- Two windows in a robot's hollow upper arm must be closed. A cable bundle enters through one; the other stays shut. One drawing should serve both.
- Datum: the centre of the window, on its flat pad.
- Window: 80 × 44 mm with round ends. Pad: 108 × 68.
- Four M4 threads at the corners of a 92 × 52 rectangle.
- Bought rubber grommets, one slit for the bundle and one blind, both made for a 30 mm hole in a 2 mm panel.
- Cable plugs up to 28 mm across must pass before the slit grommet goes in.
- The arm swings, but the part carries only the pull of the cables.
- Dusty indoor air; 800 a year.

The grommets settle the main choice: a 2 mm sheet with a Ø30 hole in the middle. That hole also lets the 28 mm plugs through one at a time. With the blind grommet the same part closes the second window, so one blank covers all 800.

DC01 sheet is stiff enough at this size and takes paint well. The part is flat, so laser cutting finishes it without a press tool.

The outline is 106 × 66 with 7 mm corners, 1 mm inside the pad all round. It overlaps the window by 13 mm at the ends and 11 at the sides. The four Ø4.5 holes sit 7 mm from the edges, in the corners that the window's round ends leave free.

The model, in CadQuery:

```python
"""Window cover."""

import cadquery as cq

CLEARANCE = {3: 3.4, 4: 4.5, 5: 5.5, 6: 6.6, 8: 9, 10: 11, 12: 13.5}

COVER = 2
WINDOW_COVER, WINDOW_SCREWS, GROMMET_HOLE = (106, 66), (92, 52), 30  # the wrist's and the elbow's plugs pass the hole one by one, before the slit grommet goes in

cover = (
    cq.Workplane("XY")
    .box(*WINDOW_COVER, COVER, centered=(True, True, False))
    .edges("|Z")
    .fillet(7)
    .cut(cq.Workplane("XY").circle(GROMMET_HOLE / 2).extrude(COVER))
    .cut(cq.Workplane("XY").rarray(*WINDOW_SCREWS, 2, 2).circle(CLEARANCE[4] / 2).extrude(COVER))
)

result = cover
```
